Liquid leaves each tank of a spraying drone through a spout at the bottom. The outlet screws onto that spout, clamps the strainer, and takes the hose fitting.

Requirements, with heights from the face that presses the strainer's rim, up toward the tank:

- Spout: 40 mm outside, its end at +2 mm. Right-hand trapezoid ridge, 2.1 mm high, 1.2 mm wide at its crest, each flank 30° off square to the axis, 5 mm pitch, two turns, its middle rising from +10 to +20 mm. The spout is rotomoulded and varies in size.
- Strainer: rubber rim 39 mm across and 2.5 mm thick, pressed to 2 mm; 19 mm opening.
- Hose fitting: G3/8 male thread 8 mm long, screwed in from below, sealed by an O-ring under a 20 mm collar.
- Pressure 0.1 bar, flow 4 L/min.
- Taken off by hand for cleaning the strainer.
- Farm chemicals, daily rinsing.
- Yearly need: 500.

This is a nut with a port in its floor. PP stands the chemicals, and 0.1 bar asks little of it.

It is injection moulded with plain bores, and both threads are cut afterwards on a lathe. The large thread has 0.8 mm of play a side for the rotomoulded spout. A 7 mm relief next to the floor lets the thread tool run out and leaves the strainer's rim a flat seat.

The skirt is 22 mm deep, so it covers both turns of the spout's ridge. About 2.4 mm of wall remains outside the relief.

The G3/8 port is 11 mm deep for an 8 mm thread. Its boss is 24 mm across, which leaves 3.7 mm round the thread and a full face under the fitting's collar.

Two wings, 62 mm over their tips, give fingers the leverage to loosen it without a tool.

CAD program (CadQuery, mm):

```python
"""Outlet. z = 0 on the strainer's rim; the G3/8 port is below."""

import math
import cadquery as cq

RIDGE_PITCH, RIDGE_TOP = 5, 1.2  # the spout's coarse thread: its pitch, and the width of its crest
TANK_FORM = (2.1, 0.8)
RIDGE_START, RELIEF = 10, 7  # from the floor of the nut
SPOUT_D = 40
OUTLET_H = 22
OUTLET_WING = 31
PORT_D = 16.66
PORT_L = 11


def turned(profile):
    """A body of revolution from (radius, height) points."""
    return cq.Workplane("XZ").polyline(profile).close().revolve(360, (0, 0, 0), (0, 1, 0))


def ridge(d, start, turns, high):
    """A right-hand trapezoid thread on a core of diameter d, rising from start."""
    r = d / 2
    section = [(r + u, start + s * (RIDGE_TOP / 2 + (high - u) * slope(30))) for u, s in ((-0.3, -1), (high, -1), (high, 1), (-0.3, 1))]
    helix = cq.Wire.makeHelix(RIDGE_PITCH, RIDGE_PITCH, r, cq.Vector(0, 0, start))
    turn = cq.Workplane("XZ").polyline(section).close().sweep(helix, isFrenet=True)
    return [turn.translate((0, 0, k * RIDGE_PITCH)) for k in range(turns)]


def groove_start(play):
    """Where the nut's groove starts, from its floor: the nut is tight, so its play lies behind the bearing flank."""
    return round(RIDGE_START - RIDGE_PITCH - play * slope(30) + 0.1, 2)


def slope(degrees):
    return math.tan(math.radians(degrees))


def coarse_nut(d, form, deep):
    """The room in a nut with the coarse thread, from its floor up: bored, relieved and threaded."""
    high, play = form
    r = d / 2 + play
    return [turned([(0, 0), (r + high + 0.1, 0), (r + high + 0.1, RELIEF), (r, RELIEF), (r, deep - 1), (r + 1, deep), (0, deep)]),
            *ridge(2 * r, groove_start(play), math.ceil(deep / RIDGE_PITCH), high)]


r = SPOUT_D / 2 + 2.4
outlet = turned([(0, OUTLET_H), (r + 3.4, OUTLET_H), (r + 3, -2), (r + 2, -3), (12.2, -3), (12, -PORT_L), (0, -PORT_L)])

middle = (r + 2 + OUTLET_WING) / 2
ribs = (
    cq.Workplane("XY", origin=(0, 0, OUTLET_H))
    .workplane(invert=True)
    .pushPoints([(middle, 0), (-middle, 0)])
    .rect(OUTLET_WING - r - 2, 4)
    .extrude(14, taper=0.6)
)
outlet = outlet.union(ribs)

outlet = outlet.cut(cq.Workplane("XY", origin=(0, 0, -PORT_L)).circle(PORT_D / 2).extrude(PORT_L + 1))
for room in coarse_nut(SPOUT_D, TANK_FORM, OUTLET_H):
    outlet = outlet.cut(room)

result = outlet
```
